A helical pinion hangs on the lower end of a gearbox shaft, and something has to keep it from being pulled off.

The pinion's bore is 22 mm, chamfered to 23 at its lower face, with a 6 mm keyway. That face stands 1 mm below the shaft's end. The shaft has an M8 thread in its centre. The screw has a 13 mm head, 8 mm high, and is set in thread locker at 12 N m, which clamps with about 7.5 kN. The teeth pull downward with up to 915 N, and reverse with the drive.

Below, the track's bed leaves 19 mm from the pinion's face to its floor, screw head included. Greasy, enclosed. One per track, 300 a year.

The screw's head is smaller than the bore, so the part must bridge 22 mm and press on the pinion around it. A disc 26 mm across bears on the ring outside the 23 mm chamfer, less the keyway: about 106 mm², or 71 MPa under 7.5 kN.

Bending sets the thickness. The head presses at a mean radius of 5.5 mm and the pinion supports at 12.25, so the moment across a diameter is 7,500 / π × 6.75 = 16,100 N mm. On the 17 mm left beside the 9 mm hole, 6 mm of S235 sees about 158 MPa. At 4 mm it would be about 355 MPa, past its yield.

Disc and screw head together take 14 of the 19 mm. It is laser cut, tumbled to take off the burr, and blackened; grease does the rest.

The part in CadQuery (millimetres):

```python
"""Pinion washer."""

import cadquery as cq

WASHER_D, WASHER_T = 26, 6  # its M8 screw is set in thread locker at 12 N m
CLEAR = {3: 3.4, 4: 4.5, 5: 5.5, 6: 6.6, 8: 9}

washer = cq.Workplane("XY").circle(WASHER_D / 2).circle(CLEAR[8] / 2).extrude(WASHER_T)

result = washer
```
